Two inductive switches tell a robot where its traverse carriage stands. They ride at the right edge of the carriage plate and look down at steel flags; this part holds them there.

- The plate is 25.4 mm thick. Its edge has two M5 threads, 62 mm apart and 9.5 mm below its top.
- Each switch is 17 mm square and 28 mm high. The two stand 15 mm to each side of the middle between those threads, with their backs 31.75 mm out from the plate's edge.
- Their sensing faces lie 27.4 mm below the plate's top, and the flags pass 2 mm lower.
- Two M3 x 25 screws pass through each switch, 10.5 mm apart and 18 mm above its face.
- The carriage accelerates at up to 16 m/s². A switch weighs 25 g.
- Both switches must come off without disturbing the holder.
- Quantity: 300 a year.

The load is next to nothing; what matters is that the switches sit square and at the right distance. A solid block does this better than a bent bracket, which could vibrate and shift the switching point.

I saw it from 31.75 x 19.05 mm aluminium flat bar. The bar's width is exactly the distance from plate to switches, so neither face needs milling. Its 19.05 mm height stays level with the plate's top and ends 10 mm above the flags.

The length is 76 mm. This puts the two M5 holes outside the switches, with about 3 mm between a screw's head and a switch, so each can be removed by itself. The four M3 threads are 9.5 mm deep; 8 mm of each screw enters them. Anodising keeps the block clean in oil mist.

CAD program (CadQuery, mm):

```python
"""Sensor holder."""

import cadquery as cq

PLATE_19 = 19.05
PLATE_25 = 25.4
PITCH = {3: 0.5, 4: 0.7, 5: 0.8, 6: 1, 8: 1.25, 10: 1.5, 12: 1.75, 16: 2}
TAP_DRILL = {3: 2.5, 4: 3.3, 5: 4.2, 6: 5, 8: 6.8, 10: 8.5, 12: 10.2, 16: 14}
CLEARANCE = {3: 3.4, 4: 4.5, 5: 5.5, 6: 6.6, 8: 9, 10: 11, 16: 18}
SENSOR_GAP = 2
BLOCK_SENSOR_HOLES = [(-5.25, 18), (5.25, 18)]
FLAG_Y = 15
HOLDER_L, HOLDER_D, HOLDER_SCREWS = 76, 31.75, [(y, -PLATE_19 / 2) for y in (-31, 31)]  # carries the home and zone sensors
Z_SENSORS = [(y, -PLATE_25 - SENSOR_GAP) for y in (-FLAG_Y, FLAG_Y)]


def shifted(points, du=0, dv=0):
    return [(u + du, v + dv) for u, v in points]


def tap_blind(d, depth):
    """A blind tapped hole with its drill point, going down from the origin."""
    core = TAP_DRILL[d]
    floor = depth + 2.5 * PITCH[d]
    return (
        cq.Workplane("XZ")
        .polyline([
            (0, 0),
            (d / 2, 0),
            (d / 2, -depth),
            (core / 2, -depth),
            (core / 2, -floor),
            (0, -floor - 0.3 * core),
        ])
        .close()
        .revolve(360, (0, 0), (0, 1))
        .val()
    )


Z_SENSOR_SCREWS = [p for at in Z_SENSORS for p in shifted(BLOCK_SENSOR_HOLES, *at)]

front = cq.Workplane("YZ", origin=(HOLDER_D, 0, 0))
sensor_hole = tap_blind(3, 9.5)

holder = (
    cq.Workplane("XY")
    .box(HOLDER_D, HOLDER_L, PLATE_19, centered=(False, True, False))
    .translate((0, 0, -PLATE_19))
    .copyWorkplane(front)
    .pushPoints(HOLDER_SCREWS)
    .hole(CLEARANCE[5])
    .cut(front.pushPoints(Z_SENSOR_SCREWS).eachpoint(lambda loc: sensor_hole.moved(loc), True))
)

result = holder
```
